This is the rear half of the band that hides cables under the cabinet of a hotel delivery robot. Measure down from the cabinet floor's underside; y runs rearward from midway between the wheels.

Four M4 spacers hang from the floor at (±140, 30) and (±140, 185) and end 55 mm down. The neck of the base cover ends 68 mm down; cables and two 25 mm posts at (±95, 160) come up through it, within x = ±115 and y = 176.

The front half ends at y = −0.5, with an inner lip 1.4 mm thick that reaches y = 5. Continue its outline: half-width 172 mm at 5 mm down, 171.5 at 30, 168 at 64.5 and 166 at 67. Ledge skirts hang 179 mm either side of the centre. Stay ahead of y = 255.

No screw heads may show from the side. It carries only itself and knocks. One per robot, 1,000 a year.

The outline narrows downward, so the natural shape is a tub, open at the top, that draws straight out of its mould. I make it in ABS with 3 mm walls.

It hangs by four hollow towers. Each rises 12 mm above the underside to meet its spacer, with a 3 mm seat and a 4.5 mm hole. The M4 heads sit 9 mm up inside, out of sight.

The floor has an opening 230 mm wide that runs back to y = 176, the same as the neck below, so posts and cables pass straight through. The corner fillets are 14 mm.

The back stands at y = 225 at the rim, with round corners of 38 mm. At the joint the outer 1.4 mm of the wall runs over the front half's lip, with 0.2 mm of play. The two skins stop 1 mm apart, which gives an even seam and hides small differences between the mouldings.

The part in CadQuery (millimetres):

```python
"""Rear fascia. Here z runs up from the ground; the cabinet floor's underside, from which the brief measures down, is at z = 389."""

from math import radians, tan
import cadquery as cq

WALL = 3
LAP, LAP_PLAY = 5, 0.2  # where the halves of a cover overlap
CLEAR = {3: 3.4, 4: 4.5, 5: 5.5, 6: 6.6, 8: 9}  # ISO 273 medium
DOWN = (0, 0, -1)
BASE_END = 260
SPLIT_GAP = 1
RISER_HALF, RISER_FRONT, RISER_REAR = 115, -66, 176
FASCIA_HALF, FASCIA_FRONT, FASCIA_REAR, FASCIA_R = 172, -210, 225, 38
FASCIA_Z, CREASE_Z, FASCIA_TOP, FASCIA_TUCK = 322, 359, 384, 4
SEAM_Z = 705
FLOOR_Z = 389
FASCIA_POSTS, FASCIA_POST_Z = [(x, y) for x in (-140, 140) for y in (30, 185)], FLOOR_Z - 55


def lean(height, angle):
    return height * tan(radians(angle))


def level(z):
    return cq.Workplane("XY", origin=(0, 0, z))


def plan(z, half, front, rear, r, bow, inset=0):
    """A level outline with round corners, whose front and rear are bowed."""
    a, front, rear = half - inset, front + inset, rear - inset
    return (
        cq.Sketch()
        .arc((-a, front + bow), (0, front), (a, front + bow))
        .segment((a, front + bow), (a, rear - bow))
        .arc((a, rear - bow), (0, rear), (-a, rear - bow))
        .segment((-a, rear - bow), (-a, front + bow))
        .assemble()
        .vertices()
        .fillet(r - inset)
        .reset()
        .moved(cq.Location(cq.Vector(0, 0, z)))
    )


def span(y0, y1):
    """A block that takes in all of the cover between y0 and y1."""
    return level(0).box(2 * BASE_END, y1 - y0, SEAM_Z, centered=(True, False, False)).translate((0, y0, 0))


def fascia_form(inset):
    rows = [(FASCIA_Z + inset, FASCIA_TUCK + 2), (FASCIA_Z + 2.5 + inset / 2, FASCIA_TUCK), (CREASE_Z, 0.5), (FASCIA_TOP, 0)]
    outlines = [plan(z, FASCIA_HALF, FASCIA_FRONT, FASCIA_REAR, FASCIA_R, 3, step + inset) for z, step in rows]
    return cq.Workplane("XY").placeSketch(*outlines).loft(ruled=True)


def fascia_towers(inset, height):
    """Hollow towers that sink the screws by which the fascia hangs under the cabinet floor"""
    r = 8 - inset
    tower = cq.Solid.makeCone(r, r + lean(height, 2), height, dir=cq.Vector(*DOWN))
    return level(FASCIA_POST_Z - inset).pushPoints(FASCIA_POSTS).eachpoint(tower)


screw_holes = level(FASCIA_POST_Z).pushPoints(FASCIA_POSTS).circle(CLEAR[4] / 2).extrude(8, both=True)

# The opening by which posts and cables pass from the deck into the fascia
riser = (
    level(FASCIA_Z)
    .center(0, (RISER_FRONT + RISER_REAR) / 2)
    .rect(2 * RISER_HALF, RISER_REAR - RISER_FRONT)
    .extrude(WALL + 2, both=True)
    .edges("|Z")
    .fillet(14)
)

# The rear half laps over a lip of the front half.
lap = fascia_form((WALL - LAP_PLAY) / 2).intersect(span(-LAP, LAP + SPLIT_GAP / 2))

fascia = (
    fascia_form(0)
    .cut(fascia_form(WALL))
    .union(fascia_towers(0, FASCIA_POST_Z - FASCIA_Z - 1))
    .cut(fascia_towers(WALL, FASCIA_POST_Z - FASCIA_Z))
    .cut(screw_holes)
    .cut(riser)
    .intersect(span(SPLIT_GAP / 2, BASE_END))
    .cut(lap)
)

result = fascia
```
